- Collects used stain, buffer and rinse (methanol and water) in a slide stainer: at least 1.2 L. The user pulls it out forward and empties it.
- Datum in mm: x rearward from the machine's front, y left from its middle, z up from the bench.
- It slides on a floor at z 36 between guides at y −83.8 and 126.2, which reach z 42, and stops against an upright panel at x 202.
- In that panel a capacitive sensor at y 0, z 72 reads the level through the tank; an optical one at y 40 detects the tank.
- A flat 2 mm cover closes it for good, but for an opening at x 45 to 120, y 93 to 121.5, where the waste runs in from above and is poured out. A hold-down passes above at z 88.
- Its front closes the housing's mouth, from y −84.3 up to z 100.3; a drawer begins at y 128. The housing's face leans from x 17 at z 29 to x 0 at z 105 and is bowed to R 2300.
- Fingers pull from below, at most 30 N.
- 1,000 a year.

HDPE stands methanol and welds to its cover. Injection moulding gives the bowed front in one piece, with 2.5 mm walls and 1° draft.

The hold-down at z 88 and the 2 mm cover put the rim at z 85, which leaves 1 mm free. Inside, the tank then holds about 204 × 186 × 46 mm = 1.7 L to the brim. The sensor's middle is 33.5 mm above the inner floor, so it reports full at about 204 × 185 × 33.5 = 1.26 L. The exact point is to be tested.

The back wall touches the panel at its rim. With 1° of draft it stands only 0.2 mm off at the sensor's height, so the sensor reads through little more than the wall.

Only the front rises to z 100, to fill the mouth. It follows the housing's lean and bow. Below the floor it continues as a 7 mm lip for the fingers. Beside the guides about 0.8 mm is left on each side.

The part in CadQuery (millimetres):

```python
"""Waste tank."""

from math import radians, sqrt, tan
import cadquery as cq

DRAFT = 1
CREASE = 29
SEAM = 105
ROOF = 215
FRONT_BOW, SIDE_BOW, WIDEST = 2300, 2800, 236
SEAM_PLAN, CREASE_PLAN = (0, 236, 445, 30, 14), (17, 218, 433, 26, 12)
BASE = 36
PANEL_X = 202
TANK_Y = (-84, 126.5)
FASCIA_TOP = 100
TANK_TOP = 85
PAN_WALL = 2.5


def lean(height, angle=DRAFT):
    return height * tan(radians(angle))


def sag(offset, radius):
    return radius - sqrt(radius ** 2 - offset ** 2)


def rect(u, v, radius=0):
    """A rectangle of the size u[0] to u[1] by v[0] to v[1]."""
    s = cq.Sketch().rect(abs(u[1] - u[0]), abs(v[1] - v[0]))
    if radius:
        s = s.vertices().fillet(radius).reset()
    return s


def block(x, y, z, radius=0, taper=0):
    """A block that runs from z[0] to z[1] and narrows by taper on its way."""
    plane = cq.Plane(
        origin=(sum(x) / 2, sum(y) / 2, z[0]),
        xDir=(1, 0, 0),
        normal=(0, 0, z[1] - z[0]),
    )
    return cq.Workplane(plane).placeSketch(rect(x, y, radius)).extrude(abs(z[1] - z[0]), taper=taper)


def corners(sizes):
    """Front and rear corner of a plan, before they are rounded."""
    front, half, rear = sizes[:3]
    x = front
    for _ in range(6):
        y = half - sag(x - WIDEST, SIDE_BOW)
        x = front + sag(y, FRONT_BOW)
    return (x, y), (rear, half - sag(rear - WIDEST, SIDE_BOW))


def plan(sizes, inset=0):
    """The housing from above: bowed front and sides, a straight back."""
    front, half, rear, front_r, rear_r = sizes[0] + inset, *(v - inset for v in sizes[1:])
    (x0, y0), (x1, y1) = corners((front, half, rear))
    return (
        cq.Sketch()
        .arc((x0, y0), (front, 0), (x0, -y0))
        .arc((x0, -y0), (WIDEST, -half), (x1, -y1))
        .segment((x1, -y1), (x1, y1))
        .arc((x1, y1), (WIDEST, half), (x0, y0))
        .assemble()
        .vertices("<X").fillet(front_r).reset()
        .vertices(">X").fillet(rear_r).reset()
    )


def walls(levels):
    """A ruled body through (z, plan, inset)."""
    plans = [plan(sizes, inset).moved(cq.Location(cq.Vector(0, 0, z))) for z, sizes, inset in levels]
    return cq.Workplane("XY").placeSketch(*plans).loft(ruled=True)


def pan_form(span, top, inset):
    """The tank as a solid body, or with an inset its inside. Its front follows the housing's."""
    rim = ROOF / 2 if inset else FASCIA_TOP
    spread = lean(rim - FASCIA_TOP) - inset
    body = block(
        (-10, PANEL_X + lean(rim - top) - inset),
        (span[0] - spread, span[1] + spread),
        (rim, BASE + inset),
        radius=6 - inset,
        taper=DRAFT,
    )
    return body.intersect(walls([(CREASE, CREASE_PLAN, inset), (SEAM, SEAM_PLAN, inset)]))


def pan_outside(span, top):
    narrow = lean(FASCIA_TOP - BASE)
    # the finger lip under the front
    lip = (
        walls([(CREASE, CREASE_PLAN, 0), (SEAM, SEAM_PLAN, 0)])
        .cut(walls([(CREASE - 1, CREASE_PLAN, 2), (BASE + 1, CREASE_PLAN, 2.2)]))
        .intersect(block((-10, 60), (span[0] + narrow, span[1] - narrow), (BASE, CREASE - 1), taper=DRAFT))
    )
    return pan_form(span, top, 0).union(lip)


def pan_room(span, top):
    opening = block((24, 300), (span[0] - 60, span[1] + 60), (top, SEAM), taper=-20)
    return pan_form(span, top, PAN_WALL).union(opening)


span = TANK_Y
top = TANK_TOP

result = pan_outside(span, top).cut(pan_room(span, top))
```
